We need a support that holds the lower edge of a plastic side cover on a transport robot. Measure x outward from the robot's centreline and z up from the ground.

It starts at the side of a steel trough, outer face at x 94, reaching from z 53.5 to 155. Above it runs a steel floor plate with its underside at z 155 and its edge at x 246. The cover's M4 screw comes from below at x 237; the inside of the cover's lower return is at z 53.

At two of the four places a swing arm passes between trough and cover, from x 182 to 190. At the top of its swing it reaches z 131.5 here, and nothing may touch it. Allow for a sideways knock of 100 N at the cover's screw. Dry indoor use. Each robot has four, so 800 a year.

The support has to reach over the moving arm and come down again outside it, so it becomes a knee. I laser-cut it from 2 mm S235 and bend one foot.

The web is 44 mm deep at the trough and tapers to 16 mm, which leaves a little under 2 mm over the raised arm. Its top edge is welded to the floor plate, with two 20 mm tabs to place it. Outside the arm a leg 40 mm wide, from x 205 to 245, goes down to the cover. A knock of 100 N on a 100 mm lever gives 10 N m; over 2 x 40² / 6 = 533 mm³ that is 19 MPa.

The foot is bent 24 mm along the robot, with its underside at z 53.5, just above the cover. A clinch nut in it takes the screw, since 2 mm is too thin for a good M4 thread.

The model, in FreeCAD:

```python
"""Outrigger. A knee between tub and floor plate, arched over the swing arm; its foot takes a screw of the side cover."""

import FreeCAD as App
import Part
from FreeCAD import Vector

SIDE_X = 267
PAN_DEPTH = 42
SCREW_IN = 12  # cover screws, from the rim
FLOOR_T = 4
THIN = 2
CLINCH_HOLE = 5.4
TAB = 20
TAB_SHORT = 0.5
OUTRIGGER_TABS = (125, 205)
FLOOR_Z = 155
FLOOR_X = 246
TUB_W = 188
TUB_Z = 53.5
OUTRIGGER_FOOT, OUTRIGGER_LEG, OUTRIGGER_BEAM = 24, 40, (44, 16)
OUTRIGGER_HOLE = 14  # from the web to its screw
SIDE_SCREW_X = SIDE_X - PAN_DEPTH + SCREW_IN


def prism(points, direction):
    """A closed polygon, extruded."""
    return Part.Face(Part.makePolygon(points + points[:1])).extrude(direction)


def fillet_at(shape, point, r):
    """Round the edge whose middle is at the point."""
    return shape.makeFillet(r, [e for e in shape.Edges if e.CenterOfMass.isEqual(point, 1e-4)])


out, zone, (root, thin) = FLOOR_X - 1, TUB_Z + 2 * THIN + 2, OUTRIGGER_BEAM
inner = out - OUTRIGGER_LEG

foot = prism(
    [
        Vector(out, 0, zone),
        Vector(out, 0, TUB_Z),
        Vector(out, OUTRIGGER_FOOT, TUB_Z),
        Vector(out, OUTRIGGER_FOOT, TUB_Z + THIN),
        Vector(out, THIN, TUB_Z + THIN),
        Vector(out, THIN, zone),
    ],
    Vector(-OUTRIGGER_LEG, 0, 0),
)
foot = fillet_at(foot, Vector(out - OUTRIGGER_LEG / 2, THIN, TUB_Z + THIN), THIN)
foot = fillet_at(foot, Vector(out - OUTRIGGER_LEG / 2, 0, TUB_Z), 2 * THIN)

tenons = [
    Part.makeBox(TAB, THIN, FLOOR_T - TAB_SHORT, Vector(x - TAB / 2, 0, FLOOR_Z))
    for x in OUTRIGGER_TABS
]

web = prism(
    [
        Vector(TUB_W / 2, 0, FLOOR_Z),
        Vector(TUB_W / 2, 0, FLOOR_Z - root),
        Vector(inner, 0, FLOOR_Z - thin),
        Vector(inner, 0, zone),
        Vector(out, 0, zone),
        Vector(out, 0, FLOOR_Z),
    ],
    Vector(0, THIN, 0),
)
web = fillet_at(web, Vector(inner, THIN / 2, FLOOR_Z - thin), 8)

hole = Part.makeCylinder(CLINCH_HOLE / 2, 2 * THIN, Vector(SIDE_SCREW_X, OUTRIGGER_HOLE, TUB_Z - THIN / 2))
knee = web.multiFuse([foot] + tenons).removeSplitter().cut(hole)

result = knee
Part.show(result)
```
